- Upper cover of a robot's forearm, which is also turned by hand with a few newtons.
- Datum: the wrist axis, y toward the elbow axis at y = 204; z = 0 on top of the wrist bearing.
- The metal forearm reaches z = 9. Its ends have radii of 25 mm (wrist) and 33.5 mm (elbow); between them the right side bulges at a radius of 746.5 mm and the left is hollow at 483.5 mm. Round the wrist it has a ledge at z = 2.6, out to a radius of 28 mm.
- At the elbow a 40 mm hub stands on the forearm, under a 73 mm flange at z = 28. Both are fitted after this cover.
- The wrist motor reaches z = 26. Its plugs, at y = 68.5 and 135.5, must stay reachable; a separate snap-in patch closes the access.
- The wrist end passes a wall 31 mm from the wrist axis. The upper arm is at z = 38.
- Ethanol, 15 to 40 °C. 200 a year.

This cover has to follow a bent, curved forearm at 200 a year, so it is cast in polyurethane and painted, with a 2.5 mm skin. It keeps 1 mm from the metal all round.

All three M3 screws sit at the elbow, 28 mm from its axis. There the top is flat at z = 27.7, and the flange later hides the heads. Only 0.3 mm remain under it, so they are countersunk. A 41 mm hole passes the hub.

The wrist end merely rests on the forearm's ledge and is free to grow. Over 218 mm the resin outgrows aluminium by about 0.22 x 0.08 x 20 = 0.35 mm. Its outer radius of 28.5 mm passes the wall with 2.5 mm, which leaves room for that.

The crown peaks at z = 31, 7 mm under the upper arm. An opening from about y = 55 to 159 in the skin uncovers both plugs. Its sides slope at 20 degrees, so the patch drops in and centres itself, and its barbs catch under the skin.

The model, in CadQuery:

```python
"""Forearm shell."""

from math import sqrt
import cadquery as cq

SKIN = 2.5
FOREARM, ELBOW_Z, WRIST_Z = 204, 175, 122.5
DECK_Z = 9
ELBOW_D = 74
FORE_BOW = (750, 480)
WRIST_D = 57
FORE_CROWN = (165, 31, 1900, 290)
FORE_SEAM = [(-40, 2.6), (26, 2.6), (70, -0.5), (FOREARM + 40, -1.5)]
PATCH_FROM, PATCH_TO, PATCH_Z, PATCH_TAPER = 56, 157, 23, 20
FLANGE_Z = -24.5
HUB_D = 40
SHELL_FLAT = ELBOW_Z + FLANGE_Z - WRIST_Z - 0.3
CLEARANCE = {3: 3.4}


def disc(d, z0, z1):
    """A disc about the elbow axis."""
    return cq.Workplane(origin=(0, FOREARM, z0)).circle(d / 2).extrude(z1 - z0)


def forearm_plan(inset=0):
    """Round at wrist and elbow, and bowed between by two arcs that touch both ends."""
    r0, r1, sides = WRIST_D / 2, ELBOW_D / 2, []
    for side, bow in ((1, FORE_BOW[0]), (-1, -FORE_BOW[1])):
        y = ((bow - r0) ** 2 - (bow - r1) ** 2 + FOREARM**2) / (2 * FOREARM)
        centre = cq.Vector(-sqrt((bow - r0) ** 2 - y**2), y)
        a, b = (
            cq.Vector(0, h) + (cq.Vector(0, h) - centre).normalized() * (side * (r - inset))
            for h, r in ((0, r0), (FOREARM, r1))
        )
        middle = centre + ((a + b) * 0.5 - centre).normalized() * abs(bow - inset)
        sides.append((a, middle, b))
    right, left = sides
    return (
        cq.Workplane("XY")
        .moveTo(right[0].x, right[0].y)
        .threePointArc(right[1], right[2])
        .threePointArc((0, FOREARM + r1 - inset), left[2])
        .threePointArc(left[1], left[0])
        .threePointArc((0, inset - r0), right[0])
        .close()
    )


def forearm_span(inset, y0, y1, corner):
    return (
        cq.Sketch()
        .face(forearm_plan(inset).val())
        .push([(0, (y0 + y1) / 2)])
        .rect(120, y1 - y0, mode="i")
        .reset()
        .vertices()
        .fillet(corner)
    )


def crown(shape, inset=0):
    """What lies under a top that is curved both ways: its peak (y, z), its radius along and its radius across."""
    y, z, along, across = shape
    sections = []
    for step in (-300, 0, 300):
        top = z - inset - step**2 / (2 * along)
        side = top - 80**2 / (2 * across)
        sections.append(
            cq.Workplane("XZ", origin=(0, y + step, 0))
            .moveTo(-80, side)
            .threePointArc((0, top), (80, side))
            .lineTo(80, -60)
            .lineTo(-80, -60)
            .close()
            .val()
        )
    return cq.Solid.makeLoft(sections)


def shell_body(inset=0):
    return (
        forearm_plan(inset)
        .extrude(45)
        .translate((0, 0, -5))
        .intersect(cq.Workplane(obj=crown(FORE_CROWN, inset)))
        .faces(">Z")
        .edges()
        .fillet(3.5 - inset)
    )


def patch_seat():
    """The tapered opening over the wrist motor and its plugs, which the yellow patch closes."""
    return (
        cq.Workplane(origin=(0, 0, PATCH_Z))
        .placeSketch(forearm_span(12, PATCH_FROM, PATCH_TO, 2))
        .extrude(35 - PATCH_Z, taper=-PATCH_TAPER)
    )


# The hollow leaves a thicker roof at the elbow and a boss around each shell screw
screw_bosses = (
    cq.Workplane(origin=(0, FOREARM, DECK_Z))
    .polarArray(28, 90, 360, 3)
    .circle(9 / 2)
    .extrude(30)
)
hollow = (
    shell_body(SKIN)
    .cut(disc(ELBOW_D + 6, SHELL_FLAT - SKIN, 40))
    .cut(screw_bosses)
)

below_seam = (
    cq.Workplane("YZ")
    .polyline([*FORE_SEAM, (FORE_SEAM[-1][0], -10), (FORE_SEAM[0][0], -10)])
    .close()
    .extrude(80, both=True)
)

shell = (
    shell_body()
    .cut(hollow)
    .cut(disc(ELBOW_D + 1, SHELL_FLAT, 40))
    .cut(disc(HUB_D + 1, DECK_Z, 40))
    .cut(below_seam)
    .cut(patch_seat())
)

# Countersunk shell screws
shell = (
    shell.copyWorkplane(cq.Workplane(origin=(0, FOREARM, SHELL_FLAT)))
    .polarArray(28, 90, 360, 3)
    .cskHole(CLEARANCE[3], 2.24 * 3, 90, depth=SHELL_FLAT - DECK_Z)
)

result = shell
```
